This pivot joins a lifting bar to a crank in a mower's deck lift, and the owner's fitter must be able to take it out with hand tools. It passes through an 8 mm crank plate with a 12 mm bronze bush, whose 2 mm flange faces the bar, and then through both 2.5 mm walls of a 30 mm square tube with 12 mm holes. The bar pulls or pushes across it with up to 3,000 N while the crank swings 48 degrees; it works in wet grass and dust, and four a machine make 2,400 a year.

The crank lies beside the tube, so the pin is loaded as a short cantilever. From the middle of the bush to the middle of the near wall is 4 + 2 + 1.25 = 7.25 mm. At 3,000 N that bends the 11.92 mm shank with 21.8 N m, or 131 MPa, which C45 bar carries without hardening. The bush sees 3,000 / (12 × 8) = 31 MPa.

I turn it in one piece with a head 20 mm across and 4 mm thick. The far end has a groove 9 mm in diameter for a standard E-clip, which a screwdriver removes. The length from head to groove is 42.8 mm: 40 mm for crank, flange and tube, 2.5 for a washer and 0.3 of free play, so that the joint can't bind. A 1 mm chamfer leads the pin in. Zinc plating with a yellow passivation keeps it from rusting fast.

CAD program (CadQuery, mm):

```python
"""Tie pin."""

import cadquery as cq

PIN_D = 12
PIN_PLAY = 0.08
CRANK_T = 8
BUSH_FLANGE = 2
TIE = 30
END_FLOAT = 0.3
WASHER = {6: (6.4, 12, 1.6), 8: (8.4, 16, 1.6), 10: (10.5, 20, 2), 12: (13, 24, 2.5), 16: (17, 30, 3)}
E_CLIP = {9: (18.5, 1.1), 12: (23, 1.3)}


def turned(profile):
    """A solid of revolution about z through corners (radius, z)."""
    return cq.Workplane("XZ").polyline(profile).close().revolve(360, (0, 0, 0), (0, 1, 0))


PIN_HEAD, CLIP_PLAY = 4, 0.2
TIE_GRIP = CRANK_T + BUSH_FLANGE + TIE + END_FLOAT + WASHER[12][2]
d = PIN_D
head = 20
grip = TIE_GRIP
clip = 9

r, groove = (d - PIN_PLAY) / 2, grip + E_CLIP[clip][1] + CLIP_PLAY

result = turned([
    (0, PIN_HEAD), (head / 2 - 1.5, PIN_HEAD), (head / 2, PIN_HEAD - 1.5), (head / 2, 0),
    (r, 0), (r, -grip), (clip / 2, -grip), (clip / 2, -groove),
    (r, -groove), (r, -groove - 2), (r - 1, -groove - 3), (0, -groove - 3),
])
```
